The payload carrier of a cargo drone is locked by a spring-loaded bolt that the crew pulls back by hand.

All depths are measured from the mouth of the bolt's bore:

- Bore: 6 mm to a flat floor at 30 mm, then 3.2 mm through to the outer face at 33 mm.
- The carrier, 3 mm thick, reaches in to 4.8 mm. Its notch, 6.2 mm wide, has its floor at 0.7 mm.
- Spring: 4.5 mm inside, 5.5 mm outside, 20 mm long when latched, seated on the bore's floor.
- A knob with an M3 thread rests on the outer face.
- The pull must end on a firm stop, before the spring is crushed.
- Load: up to 152 N across the tip. Rain and grit.
- 60 a year.

A slim round bolt exposed to rain is a turning job in 303 stainless. It is 37 mm long.

The head is 5.95 mm across and 9 mm long, a sliding fit in the bore. With its tip at 1 mm it fills 3.8 mm of the notch, and 152 N across it gives 5.5 MPa in shear. Its rear shoulder, at 10 mm, leaves exactly the spring's 20 mm.

Behind it a 4.2 mm length guides the spring from inside. This ends in a step 6 mm short of the bore's floor, so the step is the stop: the tip then stands at 7 mm, 2.2 mm clear of the carrier, and 14 mm is left for the spring.

The stem is 3 mm, to pass the 3.2 mm hole. Its last 7 mm is threaded M3, and 5 mm stands outside for the knob. The hole leaves no room for a shoulder that an M3 knob could tighten against, and the knob bears only on the face that it lifts from. Vibration could unscrew it, and 0.6 of a turn would bring the tip onto the notch's floor. So the knob is set with the tip at 1 mm and secured with medium-strength threadlocker, over an activator because stainless steel slows its cure. The bolt is held back meanwhile, to keep the threadlocker out of the hole.

The part in OpenSCAD (millimetres):

```openscad
// Plunger: the bolt. Its tip is at z = 0, which is 1 mm inside the bore's mouth when latched; z runs toward the knob.
// The knob is set with the tip there and secured with threadlocker.
//
// BOSS_END, PLUNGER_TIP and PLUNGER_FLOOR are measured from the drone's middle, where the bore's mouth is at 55.

$fn = 96;

BOSS_END = 88;
PLUNGER_D = 5.95;
PLUNGER_TIP = 56;
PLUNGER_HEAD = 9;
PLUNGER_FLOOR = 85;
PLUNGER_STROKE = 6;

PLUNGER_STEP = PLUNGER_FLOOR - PLUNGER_STROKE - PLUNGER_TIP;
PLUNGER_L = BOSS_END + 5 - PLUNGER_TIP;
PLUNGER_BODY = [
    [2.2, PLUNGER_L],
    [3, PLUNGER_L - 0.4],
    [3, PLUNGER_STEP],
    [4.2, PLUNGER_STEP],
    [4.2, PLUNGER_HEAD],
    [PLUNGER_D, PLUNGER_HEAD],
    [PLUNGER_D, 0]
];
profile = concat([[0, PLUNGER_L]], PLUNGER_BODY, [[0, 0]]);

// Revolves [diameter, place along the axis] pairs.
module lathe(profile) {
    rotate_extrude()
        polygon([for (p = profile) [p[0] / 2, p[1]]]);
}

lathe(profile);
```
